A rotary actuator sits in a welded fork on a glass lifter and turns the head that holds the pane. Welding leaves the fork's gap anywhere from 155 to 157 mm, while the actuator is 154 long. A packing piece at each end takes up the difference.

Requirements:
- Lies between a flat fork lug and the actuator's hub, 106 in diameter.
- A 21 mm fitted bolt passes through the centre.
- On an 84 mm circle: two 10 mm dowels, at 0° and 180°, and six M12 screws, at 30° and every 60° from there.
- Dowels and bolt carry torque and shear; this piece is only squeezed.
- It must not rust in the joint, which stands outdoors.
- 400 a year, in thicknesses chosen at assembly.

Halving the difference gives 0.5 to 1.5 mm at each end, with 1 mm as the normal size. These are standard shim gauges, so the part is a flat disc, laser-cut from stainless 304 shim stock. Another thickness needs only another sheet. It stays uncoated, since paint in a clamped joint would creep and loosen the screws.

The disc is 106 mm across, the same as the hub, so the clamping force spreads over the whole face.

All holes are larger than what passes through them: 22 mm for the bolt, 11 for the dowels and 13.5 for the M12 screws. The shim therefore never touches a dowel or the bolt, and cannot disturb their fit. Between a dowel's hole and the next screw's hole 9 mm of metal remain, and 4 mm between a screw's hole and the rim, enough for a piece under pressure alone.

CAD program (FreeCAD, mm):

```python
"""Swing shim."""

from math import cos, radians, sin
import FreeCAD as App
import Part
from FreeCAD import Vector

CLEAR = {3: 3.2, 4: 4.5, 5: 5.5, 6: 6.6, 8: 9, 10: 11, 12: 13.5, 16: 17.5}
SWING_SHIM, FITTED_BOLT, DOWEL = 1, (21, 210), (10, 30)  # shims are chosen from 0.5 to 1.5 to suit the welded fork; DIN 609 M20 bolt
SWING_HUB = (106, 20)
SWING_PCD = 84


def polar(r, angle):
    return r * cos(radians(angle)), r * sin(radians(angle))


def holes(d, *places):
    """Round holes through the shim."""
    return [Part.makeCylinder(d / 2, SWING_SHIM + 2, Vector(x, y, -1)) for x, y in places]


def circle_of(d, count, start=45):
    return [polar(d / 2, start + k * 360 / count) for k in range(count)]


SWING_SCREWS, SWING_DOWELS = circle_of(SWING_PCD, 6, 30), circle_of(SWING_PCD, 2, 0)

shim = Part.makeCylinder(SWING_HUB[0] / 2, SWING_SHIM)
shim = shim.cut(
    holes(FITTED_BOLT[0] + 1, (0, 0))
    + holes(DOWEL[0] + 1, *SWING_DOWELS)
    + holes(CLEAR[12], *SWING_SCREWS)
)

result = shim
Part.show(result)
```
